A robot's elbow joint has a hollow motor shaft, and cables pass through its middle. They need a smooth lining that turns with the joint's output, not with the motor. The same part turns an encoder ring at the far end.

Positions run from the lining's output end:
- 0 to 10: seat in the output flange, 16 mm bore. The part must stay fixed here.
- up to 108: motor shaft, 17 mm bore, turning at up to 3000 rpm.
- 98.2 to 108.2: PTFE-lined bush in that shaft, 16 mm bore, which steadies the far end.
- 110.3 to 114.8: encoder ring, 16 mm bore, held by an M3 set screw. Its inner lip, 14 mm in bore, stops the part at 114.8.

A rubber grommet of 14 mm bore lies before the output end. Three 2.2 mm cables with 3.4 mm plugs and one 2 mm cable pass through. Loads are only friction. 200 a year.

Between a 14 mm way for the cables and a 16 mm bush there is room for a wall of 1 mm. Drawn 6061 tube has that wall nearly to size, so I saw it to 114.8, skim it and grind it.

The outside has two lands. The first 10 mm are 16.04 across, 0.04 over the flange's bore, and are pressed in. The rest is ground to 15.95 and hard-anodised, which brings it to f7 in the bush.

The coating matters. At 3000 rpm the bush slides at π × 0.016 × 50 = 2.5 m/s, and bare aluminium would wear. The long land also stays about 0.5 clear of the shaft's 17 mm bore, and the encoder ring slides onto it up to its lip. The bore is 14 throughout, level with grommet and lip, so a plug meets no step.

CAD program (FreeCAD, mm):

```python
"""Elbow cable tube."""

import FreeCAD as App
import Part
from FreeCAD import Vector

bearing_width = 7  # 6805
PLAY = 0.025  # a pilot's clearance on the radius; also the line of a bonded seat


def rod(d, z0, z1):
    return Part.makeCylinder(d / 2, z1 - z0, Vector(0, 0, z0))


# Elbow
top = 139
web = 8
gear_z = (9, 21, 23, 30, 40)
stator = (70, 43, 22, 5)
kit_tube = (14, 16)

PILOT = 2  # length of the pilots on gear and end plate
BOARD_POST = 25
READER_T, READER_GAP = 0.95, 0.75  # the optical reader under the board works across 0.5 to 1, at up to 60000 lines a second
RING_TOP = BOARD_POST - READER_T - READER_GAP  # above the end plate
RING_LIP = 0.5
TUBE_PRESS = 0.02  # on the radius

front_bearing = gear_z[4] + PILOT + 1.5
floor = front_bearing + bearing_width
stack = floor + 1 + stator[3]  # where the stator's iron begins
rear_bearing = stack + stator[2] + stator[3] + 0.5
plate = rear_bearing + bearing_width + 4
dish = gear_z[0] - web
tube_z = (dish + 2, plate + RING_TOP - RING_LIP)


def tube_lands():
    """(d, from, to): the foot is pressed into the output flange, and the far end, which is f7 once anodised, runs in a bush in the rotor shaft."""
    d, foot = kit_tube[1], web + 2
    return (d + 2 * TUBE_PRESS, 0, foot), (d - 2 * PLAY, foot, tube_z[1] - tube_z[0])


foot_land, far_land = tube_lands()
tube = rod(*foot_land).fuse(rod(*far_land))
tube = tube.cut(rod(kit_tube[0], 0, top)).removeSplitter()

result = tube
Part.show(result)
```
